A wing plugs onto an aircraft's body, and its steering drive must couple by itself in the same movement. This part is the wing's half of that coupling.

Datum: the face of a wing bearing; distances run along the axis toward the body.

- Wing rod: 2.9 mm diameter, ending at 5.2 mm, with a 1 mm cross hole at 2.2 mm for a pin 8 mm long.
- Body shaft: ends in a steel blade 6.27 mm wide and 1.28 mm thick. Its tip is at 7.9 mm and its root at 15.3 mm.
- Room: a hole of 8.7 mm diameter, with a slot at one side where the blade comes in at a slant; the body begins at 16.8 mm.
- Wing and body may meet with the blade turned 40° from its seat.
- The wing slides on at 14.5° to the axis, in the plane of the seated blade's width.
- Torque: 0.07 N m lasting, 0.2 N m at stall, without play.
- Push to engage: at most 30 N.
- Coupled and parted every flying day, dry, in dew. 400 a year.

Play-free torque and a light push call for jaws that spring. Acetal is elastic, slides on steel without grease and hardly swells in dew. The body is turned to 8 mm and is 16.2 mm long, which leaves 0.2 mm to the bearing.

A sawn slot of 1.2 mm grips the 1.28 mm blade, so each jaw opens by 0.04 mm. The slot is 12.5 mm deep and runs on 4 mm past the blade's tip, to give the jaws length to bend. The blade sits in its parallel part for 4 mm.

The mouth flares at 60° to 6.4 mm. A blade turned by 40° is 5.0 mm wide across the slot, so it enters and is turned into line. As the wing comes on at 14.5°, the blade's tip is still 2.2 mm off the axis at the mouth. The slot must therefore stay open at both sides; what overhangs the mouth, out to 5.3 mm from the axis, passes outside the 8 mm body, through the slot in the hole's side.

At the other end a 3 mm bore, 5.5 mm deep, takes the rod. The cross pin presses on the acetal with about 15 MPa at stall. Its hole leaves 1.2 mm to the slot's end.

The part in CadQuery (millimetres):

```python
"""Fork. Its mouth is at the origin, 16.4 mm from the wing bearing's face, and z runs toward that bearing; its two jaws spring over the shaft's blade."""

import math
import cadquery as cq

BORE_D = 3
CHAMFER = 0.3
HUB_D, PIN_D, PIN_AT = 8, 1, 3  # the fork's body, the cross pin, and the pin's distance from the wing rod's end
FORK_U, FORK_L, FORK_DEEP = 80, 16.2, 5.5
SLOT_W, SLOT_L, SLOT_MOUTH, SLOT_FLARE = 1.2, 12.5, 6.4, 60  # the jaws pinch the blade; the flared mouth picks it up when it is turned 40 degrees from its seat
TORQUE_U = (FORK_U + FORK_L - 5, 182)


def both(points):
    """The right half of an outline, and its mirror image."""
    return points + [(-p[0], *p[1:]) for p in reversed(points) if p[0]]


flare = (SLOT_MOUTH - SLOT_W) / 2 / math.tan(math.radians(SLOT_FLARE / 2))

bore = (
    cq.Workplane("XZ")
    .polyline([
        (0, FORK_L),
        (BORE_D / 2 + CHAMFER, FORK_L),
        (BORE_D / 2, FORK_L - CHAMFER),
        (BORE_D / 2, FORK_L - FORK_DEEP),
        (0, FORK_L - FORK_DEEP - 0.3 * BORE_D),
    ])
    .close()
    .revolve(360, (0, 0), (0, 1))
)
slot = (
    cq.Workplane("XZ")
    .polyline(both([(SLOT_MOUTH / 2, 0), (SLOT_W / 2, flare), (SLOT_W / 2, SLOT_L)]))
    .close()
    .extrude(HUB_D, both=True)
)
pin = (
    cq.Workplane("YZ", origin=(0, 0, TORQUE_U[0] + PIN_AT - FORK_U))
    .circle(PIN_D / 2)
    .extrude(HUB_D / 2 + 1, both=True)
)

fork = (
    cq.Workplane("XY")
    .circle(HUB_D / 2)
    .extrude(FORK_L)
    .faces(">Z")
    .edges()
    .chamfer(CHAMFER)
    .cut(bore)
    .cut(slot)
    .cut(pin)
)

result = fork
```
